Gimbals and cargo hooks bolt to the underside of this part, which hangs below a drone's hub on vibration isolators. Positions are from the hub's centre.

- Four hangers, 8 mm across, end 4 mm below the hub's underside, on the diagonals at 68 mm. M4 screws go up through them.
- The payload lies flat against the underside and is held by four M4 screws from below, on a 75 mm square. Nobody can reach a nut from above.
- Payload 25 kg, or 245 N; about 350 N at full thrust.
- Four screw ends with their nuts hang 5.4 mm below the hub's underside, up to 24 mm from the centre.
- The hub is open above the payload's screws.
- 50 a year, outdoors in dry weather.

At full thrust each corner carries about 87 N, and a hanger stands only 15 mm from the nearest payload screw. That is 1.3 N m of bending, roughly 10 MPa in 4 mm phenolic laminate, so a routed plate is enough.

It is 116 mm square, which leaves 5 mm of laminate outside each hanger's screw head. The underside has to be flush, so the hanger holes are countersunk from below to 9 mm. The payload's screws go into knurled M4 nuts pressed into 6.4 mm holes from above. The load pulls their flanges down onto the plate, and they can't turn while someone works from underneath.

The screw ends under the hub reach lower than the plate's top face, so a 54 mm window in the middle clears them by 3 mm all round.

CAD program (build123d, mm):

```python
"""Payload plate."""

import math
from build123d import *

M4_CLEAR = 4.5
M4_SUNK = 9
CORNER_R = 4  # routed corners
PLATE = 4
ARMS = {"front right": 225, "front left": 315, "rear left": 45, "rear right": 135}
PAYLOAD, PAYLOAD_HOLES, PAYLOAD_WINDOW_D = (116, 116), 75, 54
PRESS_NUT_HOLE = 6.4
ISOLATOR_AT = 68


def polar(radius, angle, across=0):
    """The point at that radius and angle, moved sideways by across."""
    c, s = math.cos(math.radians(angle)), math.sin(math.radians(angle))
    return (radius * c - across * s, radius * s + across * c)


def four(x, y):
    return [(x, y), (-x, y), (-x, -y), (x, -y)]


HANGERS = [polar(ISOLATOR_AT, arm) for arm in ARMS.values()]
PAYLOAD_NUTS = four(PAYLOAD_HOLES / 2, PAYLOAD_HOLES / 2)

with BuildPart() as plate:
    with BuildSketch():
        RectangleRounded(*PAYLOAD, 2 * CORNER_R)
        Circle(PAYLOAD_WINDOW_D / 2, mode=Mode.SUBTRACT)
    extrude(amount=PLATE)
    with Locations(*HANGERS), Locations(Rot(180, 0, 0)):  # the payload lies flat on the underside
        CounterSinkHole(M4_CLEAR / 2, M4_SUNK / 2, counter_sink_angle=90)
    with Locations(*PAYLOAD_NUTS):
        Hole(PRESS_NUT_HOLE / 2)

result = plate.part
```
